A worm gearbox on top of a valve needs its case, which bolts to a 92 mm flange by four M8 bolts from below, on a 70 mm circle on the centre lines. From the middle of that face, a gear sector of 35 mm tip radius turns on the vertical axis on a 42 mm hub with a 48 mm shoulder at 17.5 mm height; the worm's axis lies 47 mm behind and 34 mm up, and worm and thrust bearings fill 52 mm along it and push with 5.4 kN. On that axis come two sleeves, 19 mm outside and 12 mm long, a 22 × 5 mm seal and a 19 × 6 mm cap; two M8 stop screws, 25 mm either side of the middle at worm height, take 7.2 kN from the front, and a cover with a 78 mm register, 3 mm deep, closes the top at 52 mm with four M6 screws on an 89 mm circle (36°, 144°, 232°, 308°). It stands outdoors, holds grease, and 3,000 are made a year.

Sector, worm and thrust bearings are dropped in from above, so the case is a pot that opens upwards: a 75 mm round cavity for the sector and a 52 × 41 mm pocket for the worm. Grey iron, sand cast and powder coated, gives stiff walls at little cost.

The mould parts at the height of the worm's axis, so the round bosses at its ends draw both ways. The outside tapers 1.5° from there.

Thrust lands on the pocket's end walls, which are 15 mm thick. Both sleeve seats are one 19 mm bore, so they stay in line. The floor is 17.5 mm thick because the M8 holes are drilled 13.4 mm into it from below; about 4 mm stays closed and keeps the grease in. A 68 mm wide pad at the front gives the stop screws enough thread, and depth for locking screws behind them.

The part in CadQuery (millimetres):

```python
"""Housing."""

import math

import cadquery as cq

DRAFT, CAST_R, EDGE_R = 1.5, 3, 2
LEAD_IN = 1
FLANGE_D = 92
MOUNT_PCD = 70
DRUM_D, FOOT_H, CASE_H = 101, 7, 52
PAD_W, PAD_Y, PAD_TOP = 68, 52.5, 44.5
BOX_W, BOX_Y, BOX_R, BOSS_D, BOSS_X = 82, 76, 5, 30, 46
CENTRES, WORM_Z = 47, 34
CAVITY_D, FLOOR, FLOOR_STEP, THRUST_SEAT_D, REGISTER_D, REGISTER_H = 75, 17.5, 2, 62, 78, 3
POCKET_L, POCKET_W, POCKET_R, WORM_BORE = 52, 41, 6.5, 19
STOP_X = 25
STOP_D = 8
MOUNT_D = 8
MOUNT_TAP = 11.5
COVER_PCD, COVER_ANGLES = 89, (36, 144, 232, 308)
SCREW_D = 6
SCREW_TAP = 11
HUB_D = 42
SEAL_D = 22
SEAL_T = 5
COARSE = {4: 0.7, 6: 1, 8: 1.25}
COVER_HOLES = [
    (COVER_PCD / 2 * math.cos(math.radians(a)), COVER_PCD / 2 * math.sin(math.radians(a)))
    for a in COVER_ANGLES
]


def tapped(d, depth):
    """The sizes of a blind tapped hole: core, thread, thread depth, drilled depth."""
    return d - COARSE[d], d, depth, depth + 1.5 * COARSE[d]


def rims(part, level, radius):
    """The round edges of that radius at that height."""
    return part.edges("%CIRCLE").filter(
        lambda e: abs(e.radius() - radius) < 0.01 and abs(e.Center().z - level) < 0.01
    )


def housing_casting(stock=0):
    """The outside, parted at the height of the worm; stock lies on its top and its foot."""
    plan = (
        cq.Sketch()
        .circle(DRUM_D / 2)
        .push([(0, BOX_Y / 2)])
        .rect(BOX_W, BOX_Y)
        .reset()
        .clean()
        .vertices(cq.selectors.BoxSelector((-DRUM_D, 1, -1), (DRUM_D, 2 * BOX_Y, 1)))
        .fillet(BOX_R)
        .reset()
    )
    padded = (
        plan.copy()
        .push([(0, -PAD_Y / 2)])
        .rect(PAD_W, PAD_Y)
        .reset()
        .clean()
        .vertices(cq.selectors.BoxSelector((-DRUM_D, -2 * PAD_Y, -1), (DRUM_D, -1, 1)))
        .fillet(EDGE_R)
        .reset()
    )
    parting = cq.Workplane("XY", origin=(0, 0, WORM_Z))

    ends = parting.rect(2 * BOSS_X, 2 * BOX_Y).extrude(BOSS_D, taper=DRAFT)
    ends = ends.union(parting.rect(2 * BOSS_X, 2 * BOX_Y).extrude(-BOSS_D, taper=DRAFT))
    case = (
        cq.Workplane(cq.Plane((-BOSS_X - 1, CENTRES, WORM_Z), (0, 0, -1), (1, 0, 0)))
        .circle(BOSS_D / 2)
        .extrude(2 * BOSS_X + 2)
        .intersect(ends)
        .edges("%ELLIPSE")
        .fillet(EDGE_R)
    )
    case = (
        case.union(parting.placeSketch(padded).extrude(PAD_TOP - WORM_Z, taper=DRAFT))
        .union(parting.placeSketch(plan).extrude(CASE_H + stock - WORM_Z, taper=DRAFT))
        .union(parting.placeSketch(padded).extrude(-(WORM_Z - FOOT_H), taper=DRAFT))
    )
    case = case.edges("<Z").fillet(EDGE_R / 2)
    case = (
        case.edges("%ELLIPSE")
        .filter(lambda e: abs(e.Center().x) < BOX_W / 2 and e.Center().y > DRUM_D / 4)
        .fillet(EDGE_R)
    )
    foot = (
        cq.Workplane("YX", origin=(0, 0, FOOT_H))
        .circle(FLANGE_D / 2)
        .extrude(FOOT_H + stock, taper=DRAFT)
    )
    return rims(case.union(foot), FOOT_H, FLANGE_D / 2).fillet(EDGE_R)


def housing_cavity():
    return (
        cq.Workplane("XY", origin=(0, 0, CASE_H))
        .circle(CAVITY_D / 2)
        .extrude(-(CASE_H - FLOOR - FLOOR_STEP), taper=DRAFT)
        .edges("<Z")
        .fillet(CAST_R)
    )


case = housing_casting().cut(housing_cavity())

thrust_seat = cq.Workplane("XY", origin=(0, 0, FLOOR)).circle(THRUST_SEAT_D / 2).extrude(CASE_H)
pocket = (
    cq.Workplane("XY", origin=(0, CENTRES, FLOOR))
    .rect(POCKET_L, POCKET_W)
    .extrude(CASE_H)
    .edges("|Z")
    .fillet(POCKET_R)
)
case = case.cut(thrust_seat.union(pocket))

top = cq.Workplane("XY", origin=(0, 0, CASE_H))
case = case.copyWorkplane(top).cboreHole(HUB_D, REGISTER_D, REGISTER_H)
case = case.copyWorkplane(top).pushPoints(COVER_HOLES).cboreHole(*tapped(SCREW_D, SCREW_TAP))
case = rims(case, FLOOR, HUB_D / 2).chamfer(LEAD_IN)
case = (
    case.copyWorkplane(cq.Workplane("YX"))
    .polarArray(MOUNT_PCD / 2, 0, 360, 4)
    .cboreHole(*tapped(MOUNT_D, MOUNT_TAP))
)

worm_bore = (
    cq.Workplane("YZ", origin=(0, CENTRES, WORM_Z))
    .circle(WORM_BORE / 2)
    .extrude(BOX_W, both=True)
)
seal_seat = (
    cq.Workplane("YZ", origin=(BOSS_X - SEAL_T, CENTRES, WORM_Z))
    .circle(SEAL_D / 2)
    .extrude(2 * SEAL_T)
)
case = case.cut(worm_bore).cut(seal_seat)

stops = (
    cq.Workplane("XZ")
    .pushPoints([(-STOP_X, WORM_Z), (STOP_X, WORM_Z)])
    .circle(STOP_D / 2)
    .extrude(BOX_Y)
)
case = case.cut(stops)

result = case
```
